- Frame of a robot's torso. Origin: the middle, at the hip axes; x left, y rearward, z up.
- Front: it holds a milled cross member with side faces at x = ±94, y = -97 to -72. M5 screws at z = 127, 152, 177 and 6 mm dowels at z = 115, 189, all at y = -84.5. Each side passes on 80 N m about x.
- Top: a deck between the sides, M4 at z = 214, y = -62, 0, 74.
- Carrying handles outside: M5 at z = 148, y = -56 and 40. Lifted mass 35 kg.
- Covers: M3 at (y, z) = (-86, 203), (60, 203), (-63, 109), (59, 122). Their inside is 203 mm wide, and a plane through (±102, 60, 98), (±56, 108, 98) and (±102, 108, 147) cuts off each lower rear corner. Their side vents, at y = -42 to 39, z = 186 to 201, need an open way inward.
- Battery tray stands at z = 101, M3 from below at x = ±48, y = -40 and 70. Electronics beside it: M3 at (-72, -57), (-72, 17), (72, -56), (72, -28), (72, -8), (72, 24). A 6 mm cable passes down at (±66, 48).
- Sixty a year.

A floor and two sides are all the neighbours need, so this is one channel with two folds, laser-cut from 3 mm 5052-H32. That alloy folds at 3 mm inside radius without cracking. The sides stand at x = ±97 outside and run forward beside the cross member; the floor stops short of it.

The dowels, 74 mm apart, take the hip torque: 80 / 0.074 = 1.1 kN each. On 6 x 3 mm of sheet that is 60 MPa. Their holes are reamed through both pieces together, so all four share the load.

The cover screws are tapped straight into the sheet; 3 mm gives six turns of M3. The two at z = 109 lie too near the folds: their edge is 6.5 mm above the floor, and a hole cut in the flat needs 9 mm, twice the sheet plus the bend radius, to stay round. So the laser's flat pattern leaves these two out, and they are drilled 2.5 mm and tapped from outside after folding. The model shows the folded, finished part, and so has them too. The handles pull harder, so they get M5 clinch nuts inside.

Each side has two windows, 84 x 30 and 66 x 40 mm. A tongue carries the floor on to y = 105 under the battery tray.

The model, in build123d:

```python
"""Chassis."""

from functools import cache
from build123d import *

LEFT, RIGHT = SIDES = (1, -1)
CLEAR = {3: 3.4, 4: 4.5, 5: 5.5, 6: 6.6}
PRESS = 0.02  # a dowel's hole is reamed so much under
CLINCH = {4: (5.4, 7.9), 5: (6.4, 8.7)}  # self-clinching nuts: hole, body
SEAM = 0.3
TUB_BOTTOM = 98
SHELL_SCREWS, PANEL_SCREWS = [(-86, 203), (60, 203)], [(-63, 109), (59, 122)]  # y, z
HANDLE_Z = 148
HANDLE_LEGS = (-56, 40)
BULK_REAR = -72
BULK_T = 25
BULK_FRONT = BULK_REAR - BULK_T
BULK_SCREWS = (127, 152, 177)
BULK_DOWELS, BULK_DOWEL = (115, 189), (6, 12)  # they carry the hips' pitch torque; reamed through chassis and bulkhead together
GROMMET_D = 12
SHEET, BEND_R = 3, 3
CHASSIS_X, CHASSIS_TOP, CHASSIS_REAR, CHASSIS_BEND_END = 97, 222, 92, 60
CHASSIS_TAB_Z, CHASSIS_TAIL_Z, CHASSIS_TONGUE = 108, 135, (50, 105)
CHASSIS_WINDOWS = [(-5, 190, 84, 30), (-12, 136, 66, 40)]  # y, z, length, height
DECK_SCREWS = (-62, 0, 74)
DECK_SCREW_Z = 214
PITCH_LEAD_AT = (66, 48)
TRAY_SCREWS = [(s * 48, y) for s in SIDES for y in (-40, 70)]
CONVERTER, CONVERTER_AT = (34, 86, 22), (-72, -20)
IMU, IMU_AT = (28, 40, 14), (72, -42)
RECEIVER, RECEIVER_AT = (28, 44, 12), (72, 8)


def rounded(face, corners):
    """The face with a radius at each corner (x, y, radius)."""
    for x, y, radius in corners:
        if radius:
            face = face.fillet_2d(radius, [face.vertices().sort_by_distance((x, y, 0))[0]])
    return face


def outline(corners):
    """A sketch through corners (x, y) or (x, y, radius)."""
    face = Face(Wire.make_polygon([c[:2] for c in corners]))
    return rounded(face if face.normal_at().Z > 0 else -face, [c for c in corners if len(c) > 2])


def band(points, axis_plane, reach=400):
    """A tool body: the outline in that plane, drawn out to both sides."""
    return Solid.extrude(axis_plane.offset(-reach) * outline(points), axis_plane.z_dir * 2 * reach)


INNER_X = CHASSIS_X - SHEET


def folded(corners, first, last):
    """Sheet of the frame's thickness inside a line of (x, z) corners, from y = first to last."""
    points = [Vector(c) for c in corners]
    normals = [Vector(a.Y - b.Y, b.X - a.X).normalized() for a, b in zip(points, points[1:])]
    mitres = [(m + n) / (1 + m.dot(n)) for m, n in zip([normals[0], *normals], [*normals, normals[-1]])]
    radii = [0, *[1] * (len(points) - 2), 0]
    outside = [(p.X, p.Y, k * (BEND_R + SHEET)) for p, k in zip(points, radii)]
    inside = [(p.X + m.X * SHEET, p.Y + m.Y * SHEET, k * BEND_R) for p, m, k in zip(points, mitres, radii)]
    return Solid.extrude(Plane.XZ.offset(-last) * outline([*outside, *inside[::-1]]), (0, first - last, 0))


def unit_screws(size, at):
    """Two screws on the long axis of a bought unit."""
    return [(at[0], at[1] + s * (size[1] / 2 - 6)) for s in SIDES]


FLOOR_UNITS = [(CONVERTER, CONVERTER_AT), (IMU, IMU_AT), (RECEIVER, RECEIVER_AT)]
FLOOR_SCREWS = [*TRAY_SCREWS, *[spot for unit in FLOOR_UNITS for spot in unit_screws(*unit)]]
FLOOR_HOLES = [*[(spot, CLEAR[3]) for spot in FLOOR_SCREWS], *[((s * PITCH_LEAD_AT[0], PITCH_LEAD_AT[1]), GROMMET_D) for s in SIDES]]
FLOOR_TAIL = [(INNER_X - BEND_R - 4, CHASSIS_BEND_END), CHASSIS_TONGUE]
SIDE_OUTLINE = [
    (BULK_REAR + SEAM, TUB_BOTTOM), (BULK_REAR + SEAM, CHASSIS_TAB_Z), (BULK_FRONT, CHASSIS_TAB_Z), (BULK_FRONT, CHASSIS_TOP),
    (CHASSIS_REAR, CHASSIS_TOP), (CHASSIS_REAR, CHASSIS_TAIL_Z), (CHASSIS_BEND_END, CHASSIS_TAB_Z), (CHASSIS_BEND_END, TUB_BOTTOM),
]  # fmt: skip
BULK_SCREW_SPOTS = [(BULK_REAR - BULK_T / 2, z) for z in BULK_SCREWS]
BULK_DOWEL_SPOTS = [(BULK_REAR - BULK_T / 2, z) for z in BULK_DOWELS]
DECK_SCREW_SPOTS = [(y, DECK_SCREW_Z) for y in DECK_SCREWS]
HANDLE_SPOTS = [(y, HANDLE_Z) for y in HANDLE_LEGS]
SIDE_HOLES = [*[(spot, CLEAR[5]) for spot in BULK_SCREW_SPOTS], *[(spot, CLEAR[4]) for spot in DECK_SCREW_SPOTS], *[(spot, CLINCH[5][0]) for spot in HANDLE_SPOTS]]
SIDE_THREADS = [*SHELL_SCREWS, *PANEL_SCREWS]  # M3; those at z = 109 are not in the flat pattern, but drilled and tapped after folding
WINDOW_R = 6


@cache
def make_chassis():
    with BuildPart() as chassis:
        add(folded([(-CHASSIS_X, CHASSIS_TOP), (-CHASSIS_X, TUB_BOTTOM), (CHASSIS_X, TUB_BOTTOM), (CHASSIS_X, CHASSIS_TOP)], BULK_FRONT, CHASSIS_REAR))
        add(band(SIDE_OUTLINE, Plane.YZ), mode=Mode.INTERSECT)
        extrude(Pos(0, 0, TUB_BOTTOM) * outline([*FLOOR_TAIL, *[(-x, y) for x, y in FLOOR_TAIL[::-1]]]), amount=SHEET)
        with BuildSketch(Plane.YZ):
            for y, z, length, height in CHASSIS_WINDOWS:
                with Locations((y, z)):
                    RectangleRounded(length, height, WINDOW_R)
            for spot, d in [*SIDE_HOLES, *[(spot, 3) for spot in SIDE_THREADS], *[(spot, BULK_DOWEL[0] - PRESS) for spot in BULK_DOWEL_SPOTS]]:
                with Locations(spot):
                    Circle(d / 2)
        extrude(amount=CHASSIS_X, both=True, mode=Mode.SUBTRACT)
        with BuildSketch(Plane.XY.offset(TUB_BOTTOM)):
            for spot, d in FLOOR_HOLES:
                with Locations(spot):
                    Circle(d / 2)
        extrude(amount=SHEET, mode=Mode.SUBTRACT)
    return chassis.part


result = make_chassis()
```
